Three objectives sit on this revolving disc, and a child turns it by the rim to change power. Use the centre of its top face as datum, z up along its axis.

The face runs on a flat seat 41 mm across. A 5 mm stud passes through, with 3.2 mm between the seat and its head; a spring washer, 9 mm across, takes 0.7 mm of that.

Each objective has a spigot 6.36 mm across and 3 mm long above an 11 mm shoulder. Their axes are 120 degrees apart, cross the top face 11 mm from the centre and lean 17 degrees, the lower ends outward. The shoulders sit 4.5 mm down those axes. Each should return to within 0.2 mm.

A 3 mm ball presses down with about 3.4 N, 16 mm from the centre and 20 degrees clockwise from the working objective, seen from above. It can move 0.6 mm.

Volume is 50,000 discs a year.

Returning each lens to its place decides the fits. The disc is moulded in ABS and chromed, but the top face and bores are masked, since plating would change them. The bore is reamed to 5.06 mm for the 5 mm stud, so the disc can shift only 0.03 mm from centre. The three 6.5 mm seats are drilled at 17 degrees from the same set-up, which leaves 0.07 mm all round for cement.

The ball runs in a ring groove 0.3 mm deep with a 1.6 mm radius, close to the ball's own. At three places the groove dips in a V with 40 degree ramps. The ball drops about 0.55 mm there and centres the disc on both ramps.

The plate is 2.5 mm thick, which with the washer fills the stud's 3.2 mm. A skirt makes the rim 5 mm high for fingers, with grip grooves in groups of three. The rim is 42 mm across, just outside the seat. Angled bosses below give each objective a square shoulder.

The model, in FreeCAD:

```python
"""Turret."""

import FreeCAD as App
import Part
from FreeCAD import Vector
from math import cos, radians, sin, tan

STUD_D = 5  # the stud that the disc turns on
TURRET_RIBS = (15, 3, 4)
NOSE_ANGLE = 17
NOSE_R = 11
TURRET_D = 42
TURRET_H = 5
TURRET_T = 2.5
SEAT_DROP = 4.5
RING_D = 11
TURRET_BORE = STUD_D + 0.06  # reamed
STATIONS = (240, 0, 120)
SPIGOT_D = 6.5
BALL_D, BALL_R, BALL_ANGLE, BALL_Z = 3, 16, 160, 0.65  # the detent lies beside the working objective
TRACK_R, TRACK_DEPTH, RAMP = 1.6, 0.3, 40  # the ball runs in a close groove, which dips in a V at each station
NOSE_SIN, NOSE_COS = sin(radians(NOSE_ANGLE)), cos(radians(NOSE_ANGLE))
SEAT = App.Placement(
    Vector(-NOSE_R - SEAT_DROP * NOSE_SIN, 0, -SEAT_DROP * NOSE_COS),
    App.Rotation(Vector(0, 1, 0), NOSE_ANGLE),
)


def slope(length, angle):
    return length * tan(radians(angle))


def turn(shape, angle):
    return shape.rotated(Vector(0, 0, 0), Vector(0, 0, 1), angle)


def flutes(d, h, width, angles, taper=1):
    """Grip grooves in a rim that is d across at the top and narrows downwards over h."""
    flute = Part.makeCylinder(width / 2, h + 0.2, Vector(0, 0, -h - 0.1))
    flute.Placement = App.Placement(Vector(d / 2 + width / 5, 0, 0), App.Rotation(Vector(0, 1, 0), taper))
    return [turn(flute, a) for a in angles]


def spaced(groups, each=1, step=0):
    return [360 * (g + 0.5) / groups + step * (k - (each - 1) / 2) for g in range(groups) for k in range(each)]


def turret_moulding():
    r = TURRET_D / 2
    below_seat = Part.makeBox(20, 20, 8, Vector(-10, -10, -8))
    below_seat.Placement = SEAT
    boss = Part.makeCone(
        (RING_D + 1) / 2,
        (RING_D + 1) / 2 - slope(8, 2),
        8,
        Vector(-NOSE_R - slope(SEAT_DROP, NOSE_ANGLE), 0, -1),
        Vector(0, 0, -1),
    ).cut(below_seat)

    ramp = Vector(0, cos(radians(RAMP)), sin(radians(RAMP)))
    middle = Vector(BALL_R, 0, BALL_Z + (TRACK_R - BALL_D / 2) / cos(radians(RAMP)))
    half = Part.makeCylinder(TRACK_R, 4, middle - ramp * 2, ramp).common(
        Part.makeBox(10, 10, 20, Vector(BALL_R - 5, 0, -10))
    )
    notch = half.fuse(half.mirror(Vector(0, 0, 0), Vector(0, 1, 0)))

    profile = Part.makePolygon([
        Vector(0, 0, 0),
        Vector(r, 0, 0),
        Vector(r - 0.08, 0, 0.4 - TURRET_H),
        Vector(r - 0.5, 0, -TURRET_H),
        Vector(r - 1.7, 0, -TURRET_H),
        Vector(r - 1.9, 0, -TURRET_T),
        Vector(0, 0, -TURRET_T),
        Vector(0, 0, 0),
    ])
    disc = Part.Face(profile).revolve(Vector(0, 0, 0), Vector(0, 0, 1), 360)
    angles = spaced(*TURRET_RIBS)
    # the seam of the rim lies in a flute, that of the track in a notch
    body = turn(disc, angles[0]).cut(flutes(TURRET_D, TURRET_H, 1.1, angles))
    for angle in STATIONS:
        body = body.fuse(turn(boss, angle))
    for angle in STATIONS:
        body = body.cut(turn(notch, BALL_ANGLE + angle))
    track = Part.makeTorus(BALL_R, TRACK_R, Vector(0, 0, TRACK_R - TRACK_DEPTH), Vector(0, 0, 1))
    return body.cut(turn(track, BALL_ANGLE))


result = turret_moulding().cut(Part.makeCylinder(TURRET_BORE / 2, TURRET_H, Vector(0, 0, -TURRET_H)))
socket = Part.makeCylinder(SPIGOT_D / 2, 2 * SEAT_DROP)
socket.Placement = SEAT
for station in STATIONS:
    result = result.cut(turn(socket, station))
result = result.removeSplitter()
Part.show(result)
```
